- This arm carries a rover's right rear wheel drive from a pivot block ahead of and above it. 10 a year.
- Datum: wheel axis, on the arm's inner face; mm ahead or behind, up, outboard.
- Pivot block: bears on the inner face from 66 to 92 ahead, up to 130 high. M3 at 72 and 84 ahead, 112 and 126 high. Two 3 mm dowels, 78 ahead at the same heights, stand 4 out.
- Drive tube: 43.95 across, end at 7 outboard. Two M4 countersunk screws from inboard, 17 ahead and behind.
- The motor, 22 across, reaches in to 3 outboard.
- Its 3.5 mm lead leaves at 4.8 outboard, up and rearward at 60°, and must climb the arm unpinched.
- Cross-brace to the other arm: M3 at 9.5 and 19.5 behind, 30 and 97 high.
- Load: 160 N up at the wheel, 84.5 outboard of the arm's middle.
- At least 65 mm of ground clearance; the axis is 100 up.

All the joints lie on two parallel faces, so the arm is cut by laser from 8 mm 6061-T6 and finished on the mill. It runs level from the block, slopes down at 21°, and drops as a leg to a round foot of 25 mm radius, which leaves 75 mm under it.

The weakest section is the leg at the lower brace screws. Of its 20 mm width, two holes and the lead's groove leave 9.2 at full thickness. 160 N × 84.5 mm on 98 mm³ gives 138 MPa, half of the metal's yield.

A 44 mm recess, 1 deep, centres the drive's tube. A 24 mm pocket, 6 deep, clears the motor's end by 1 mm. The lead lies in a groove 4 wide and 5.5 deep that bends up into the leg's window. The three windows save mass where the section allows it. Two blind holes take the dowels, which keep the in-plane moment off the screws.

The model, in CadQuery:

```python
"""Right arm."""

from math import atan2, cos, degrees, hypot, radians, sin, tan
import cadquery as cq

DRIVE_D = 44
MOUNT_R = 17
LEAD_ANGLE = 60
ARM_T = 8
ARM_EDGE_R = 1
FOOT_R = 25
ARM_NOSE, ARM_TOP, ARM_DEPTH, LEG_FRONT, LEG_REAR, KNEE, ARM_SLOPE = -91.5, 130, 22, 5, 25, -29, 21
ARM_SCREWS = [(x, z) for x in (-84, -72) for z in (112, 126)]
ARM_DOWELS = [((x + ARM_SCREWS[-1][0]) / 2, z) for x, z in ARM_SCREWS[:2]]
DOWEL_D = 3
DOWEL_OUT = 4
LEG_X = (LEG_FRONT + LEG_REAR) / 2 - 0.5
BRACE_LOW, BRACE_HIGH, BRACE_PITCH = 30, 97, 10
BRACE_SCREWS = [(LEG_X + d * BRACE_PITCH / 2, z) for d in (-1, 1) for z in (BRACE_LOW, BRACE_HIGH)]
ARM_WINDOWS = (((-83, 119), (-42, 119), 6), ((-20, 115), (6, 105), 7), ((LEG_X, 86), (LEG_X, 43), 7))
BARREL_SEAT, MOTOR_POCKET_D, MOTOR_POCKET_DEPTH, LEAD_GROOVE, LEAD_GROOVE_DEPTH = 1, 24, 6, 4, 5.5
CLEAR = {2: 2.2, 2.5: 2.9, 3: 3.4, 4: 4.5, 6: 6.6}
SUNK_D = {2: 4.48, 3: 6.72, 4: 8.96}

MOUNT_HOLES = [(MOUNT_R, 0), (-MOUNT_R, 0)]

TOP = cq.Workplane("XY", origin=(0, 0, ARM_T))
UNDERSIDE = cq.Workplane(cq.Plane(origin=(0, 0, 0), xDir=(1, 0, 0), normal=(0, 0, -1)))


def arm_blank():
    """The cranked arm with its leg, foot and three windows."""
    fall = tan(radians(ARM_SLOPE))
    under, under_knee = ARM_TOP - ARM_DEPTH, KNEE - ARM_DEPTH * tan(radians(ARM_SLOPE / 2))
    knee, shoulder = (KNEE, ARM_TOP), (LEG_REAR, ARM_TOP - (LEG_REAR - KNEE) * fall)
    crook, crotch = (under_knee, under), (LEG_FRONT, under - (LEG_FRONT - under_knee) * fall)
    arm = (
        cq.Workplane("XY")
        .moveTo(ARM_NOSE, ARM_TOP)
        .lineTo(ARM_NOSE, under)
        .lineTo(*crook)
        .lineTo(*crotch)
        .lineTo(LEG_FRONT, FOOT_R)
        .lineTo(0, FOOT_R)
        .threePointArc((-FOOT_R * cos(radians(45)), -FOOT_R * sin(radians(45))), (FOOT_R, 0))
        .lineTo(*shoulder)
        .lineTo(*knee)
        .close()
        .extrude(ARM_T)
    )
    for points, radius in (([knee, crook], 20), ([shoulder], 16), ([crotch], 7), ([(LEG_FRONT, FOOT_R)], 4), ([(ARM_NOSE, ARM_TOP), (ARM_NOSE, under)], 2)):
        for x, y in points:
            arm = arm.edges("|Z").edges(cq.selectors.NearestToPointSelector((x, y, ARM_T / 2))).fillet(radius)
    arm = arm.faces(">Z").edges().fillet(ARM_EDGE_R)
    for start, end, width in ARM_WINDOWS:
        dx, dy = end[0] - start[0], end[1] - start[1]
        window = (
            cq.Workplane("XY")
            .center((start[0] + end[0]) / 2, (start[1] + end[1]) / 2)
            .slot2D(hypot(dx, dy) + width, width, degrees(atan2(dy, dx)))
            .extrude(ARM_T)
        )
        arm = arm.cut(window)
    return arm


LEAD_WAY = [(0, 0), (LEG_X, LEG_X * tan(radians(LEAD_ANGLE))), (LEG_X, ARM_WINDOWS[2][1][1])]
LEAD_BEND_R, DOWEL_HOLE, DOWEL_HOLE_DEPTH = 12, DOWEL_D + 0.02, DOWEL_OUT + 1


def lead_groove():
    start, (x, y), end = LEAD_WAY
    run = LEAD_BEND_R * tan(radians((90 - LEAD_ANGLE) / 2))  # from the corner to where the bend begins
    return (
        cq.Workplane("XY", origin=(0, 0, ARM_T))
        .moveTo(*start)
        .lineTo(x - run * cos(radians(LEAD_ANGLE)), y - run * sin(radians(LEAD_ANGLE)))
        .tangentArcPoint((x, y + run), relative=False)
        .lineTo(*end)
        .offset2D(LEAD_GROOVE / 2)
        .extrude(-LEAD_GROOVE_DEPTH)
    )


def make_left_arm():
    # Register for the barrel, room for the motor's end, and the lead's groove
    arm = (
        arm_blank()
        .copyWorkplane(TOP)
        .pushPoints([(0, 0)])
        .hole(DRIVE_D, BARREL_SEAT)
        .pushPoints([(0, 0)])
        .hole(MOTOR_POCKET_D, MOTOR_POCKET_DEPTH)
        .cut(lead_groove())
    )
    arm = arm.copyWorkplane(TOP).pushPoints(ARM_SCREWS + BRACE_SCREWS).hole(CLEAR[3], ARM_T)
    return (
        arm.copyWorkplane(UNDERSIDE)
        # Clearance holes, countersunk for ISO 10642.
        .pushPoints(MOUNT_HOLES)
        .cskHole(CLEAR[4], SUNK_D[4], 90, ARM_T)
        .pushPoints([(x, -y) for x, y in ARM_DOWELS])
        .cskHole(DOWEL_HOLE, DOWEL_HOLE + 2 * 0.3, 90, DOWEL_HOLE_DEPTH)  # two dowels take the wheel's moment off the screws
    )


left = make_left_arm()
result = left.mirror("YZ")
```
